- Reinforces the column of a trainer where a clamp knob's threaded boss enters through one corner of the tube.
- Datum: the column's axis, at the height of the boss.
- Tube: 50.8 mm square, 2.4 wall, outer corner radius 4.
- Boss: 21.9 mm round, on the diagonal, standing out through the corner.
- The knob presses an inner tube into the opposite corner. The reaction pulls the boss outward with up to 1 kN.
- Painted, wiped daily. One per trainer, 800 a year.

A round boss on the corner of a 2.4 mm tube has little wall to be welded to, and the knob tries to pull it out at every clamping. The saddle is an angle of 3.04 mm mild steel bent to the tube's 4 mm corner radius, which brings the wall there to 5.4 mm.

Each leg covers 29 mm of the tube's face. The 22 mm hole on the diagonal cuts into both legs, and about 13 mm of each stays whole beside it. Along the column the saddle is 46 mm long, so 12 mm remains above and below the hole. The weld round the edge then spreads the 1 kN over two faces instead of one ring.

The free corners are rounded by 4 mm, because hands pass here. The hole is drilled after bending: cut in the flat, it would be pulled out of round by the bend that runs through it.

CAD program (CadQuery, mm):

```python
"""Saddle. Y runs up the column's axis, and the origin lies 224 below the brief's datum: the boss is at Y = 224, on the corner toward +X and +Z."""

import cadquery as cq

SHEET = 3.04
TUBE_R = 4
SLEEVE = 50.8
KNOB_AT = 224
SADDLE_LEG, SADDLE_LENGTH = 29, 46
INDEX_BOSS_D = 22

COLUMN_CORNER = cq.Plane(origin=(0, KNOB_AT, 0), xDir=(0, 1, 0), normal=(1, 0, 1))

half = SLEEVE / 2
saddle = (
    cq.Workplane("XZ", origin=(0, KNOB_AT, 0))
    .moveTo(half, half - SADDLE_LEG)
    .lineTo(half, half - TUBE_R)
    .tangentArcPoint((half - TUBE_R, half), relative=False)
    .lineTo(half - SADDLE_LEG, half)
    .lineTo(half - SADDLE_LEG, half + SHEET)
    .lineTo(half - TUBE_R, half + SHEET)
    .tangentArcPoint((half + SHEET, half - TUBE_R), relative=False)
    .lineTo(half + SHEET, half - SADDLE_LEG)
    .close()
    .extrude(SADDLE_LENGTH / 2, both=True)
    .edges("(|Z and <X) or (|X and <Z)")
    .fillet(4)
)
boss_hole = cq.Workplane(COLUMN_CORNER).circle(INDEX_BOSS_D / 2).extrude(SLEEVE)

result = saddle.cut(boss_hole)
```
